- Carries a mortar hose clear of a robot's elbow. It lies along the forearm's back and sticks out behind it.
- It is screwed to two flat pads with M10 threads, 145 mm apart.
- A hose hanger with a 36 mm square plug, 40 mm long, goes into its free end and is held by one M8 screw from the side, 22 mm from that end.
- The free end should lie 560 to 600 mm from the front pad's screw.
- The hose hangs about 50 N on it at rest. Allow three times that in motion.
- Weight here loads the elbow and shoulder motors.
- Wet mortar, washing. 40 a year.

The 36 mm plug asks for a square tube, and a standard 45 mm aluminium profile with a 36.4 mm void takes it with 0.4 mm of play. Sawing it to length, drilling it in a jig and spot-facing the three holes is all the work, and no tool has to be paid for.

The length is 595 mm. The first foot hole is 20 mm from the end and the second at 165, which puts the free end 575 mm behind the front screw.

Beyond the second screw 430 mm stand free. In motion that is 150 N × 0.43 m = 65 N m. The profile's modulus of about 8,200 mm³ makes it 8 MPa, and the tip gives about 0.3 mm, so the hose doesn't set it swinging.

The foot holes are 11 mm, through both walls. A hollow tube would cave in under M10 screws, so its foot needs a solid filler in the void. That is a piece of its own: a 36 mm square aluminium bar, 185 mm long, with 11 mm holes to match. A 9 mm hole in one wall takes the hanger's screw.

All these holes lie in the grooves down the profile's sides, 12 mm wide and 0.8 mm deep. Over a bare groove an M8 head of 13 mm bears on only 0.5 mm at either edge, and an M10 head of 16 mm on 2 mm. The aluminium would crush there and the screws would work loose, and a thin washer laid across would bend into the groove. So each hole has a flat seat on the head's side, 22 mm across and 1 mm deep, which is just below the groove's floor and leaves 3.3 mm of wall.

Hardened steel washers lie flat in these seats: 16 mm across for M8, 20 mm for M10. Fully tightened screws of class 8.8 pull with about 17 and 27 kN. On the washers' 137 and 219 mm² that is about 125 MPa, and the profile's 6063-T6 yields at about 170. The model doesn't have these washers yet.

The mast is anodised against the washing water. Wet mortar is strongly alkaline and eats that skin and the metal under it, so splashes must be rinsed off while they are wet.

CAD program (CadQuery, mm):

```python
"""Forearm mast, drawn upright: z runs from its front end to the free end, the front pad's screw is at z = 20, and the pads lie on the -X side."""

import cadquery as cq

MAST_2_XS = (-125, 20)
MAST_SIDE = 45
MAST_VOID = 36.4
MAST_2_L = 595
MAST_FOOT = 20


def mast_section():
    """Corners of a 45 x 45 hollow profile with a groove down each side."""
    h = MAST_SIDE / 2
    side = [(h, 2 - h), (h, -6), (h - 0.8, -2), (h - 0.8, 2), (h, 6), (h, h - 2)]
    corners = []
    for _ in range(4):
        corners += side
        side = [(-y, x) for x, y in side]
    return corners


HANGER_BOLT = 22
WASHER_SEAT = 22, 1  # diameter and depth: just below the grooves' floor, so that a washer lies flat

mast = (
    cq.Workplane("XY")
    .polyline(mast_section())
    .close()
    .rect(MAST_VOID, MAST_VOID)
    .extrude(MAST_2_L)
)

# foot screws
mast = (
    mast.copyWorkplane(cq.Workplane("YZ", origin=(MAST_SIDE / 2, 0, 0)))
    .pushPoints([(0, MAST_FOOT), (0, MAST_FOOT + MAST_2_XS[1] - MAST_2_XS[0])])
    .cboreHole(11, *WASHER_SEAT)
)

# hanger screw
result = (
    mast.copyWorkplane(cq.Workplane("XZ", origin=(0, -MAST_SIDE / 2, 0)))
    .pushPoints([(0, MAST_2_L - HANGER_BOLT)])
    .cboreHole(9, *WASHER_SEAT, depth=5)
)
```
